- What it does: gives a walking toy grip on tables and smooth floors. The toy pushes itself along on rollers that turn one way only, and each roller wears two tyres.
- Roller, measured from its middle: a toothed ring, 8.6 mm across, reaches 1.4 mm to each side. Beyond it is a plain seat, 6.6 mm across and tapering to 6.4, that ends at 9 mm.
- The axle must stand 5 mm above the floor.
- The opening in the sole leaves 5.3 mm ahead of the axle and behind it.
- Load on each: about 0.5 N in walking, up to 25 N when a child presses the toy down on one heel.
- It must not creep round or off the roller, and is fitted by hand without glue.
- 1.6 million a year.

The axle's height calls for a tyre 10 mm across on its roller, which also lifts the toothed ring 0.7 mm clear of the floor. Rubber keeps its volume, so the tyre swells as it is stretched on, and I have it moulded 9.8 mm across. At its inner rib, where the seat is 6.57 mm, it then comes to √(9.8² + 6.57² − 6.3²) = 10.0 mm. Moulded 10 mm across, it would swell to about 10.2 mm there, and the axle would stand 0.1 mm too high. I use natural rubber for its grip, and because it can be stretched on by hand.

The bore is 6.3 mm on a 6.6 mm seat. That stretch, about 5% at the inner end and 2% at the outer, holds the tyre without glue. It is 7.4 mm wide on a seat of 7.6 mm.

The tread has three ribs, 0.5 mm high, each with a crest about 1.1 mm wide. Sloping flanks and the small height let the tyre be stripped from its mould over the ribs. Under the grooves 1.25 mm of rubber remains, enough to handle. Both ends are alike, so it goes on either way round. Each tyre is pressed from a weighed charge.

CAD program (build123d, mm):

```python
"""Tyre, drawn along Z from its inner end, which sits 1.4 mm from the roller's middle."""

from build123d import *

def half_section(profile):
    """The sketch that a round piece is revolved from: (radius, height) points, closed along the axis."""
    return Plane.XZ * Face(Wire.make_polygon([(0, profile[0][1]), *profile, (0, profile[-1][1])]))


TYRE_D = 10  # on its roller
TYRE_SWELL = 0.2  # the stretch adds this to the moulded diameter, at the inner rib
ROLLER_D = 6.6
TYRE_W, TYRE_RIBS, TREAD, TYRE_STRETCH = 7.4, 3, 0.5, 0.3

pitch, crest = TYRE_W / TYRE_RIBS, (TYRE_D - TYRE_SWELL) / 2
root = crest - TREAD
with BuildPart() as tyre:
    revolve(half_section([(root, 0), *[(radius, (k + t) * pitch) for k in range(TYRE_RIBS)
                                       for radius, t in ((crest, 0.28), (crest, 0.72), (root, 1))]]))
    Hole((ROLLER_D - TYRE_STRETCH) / 2)

result = tyre.part
```
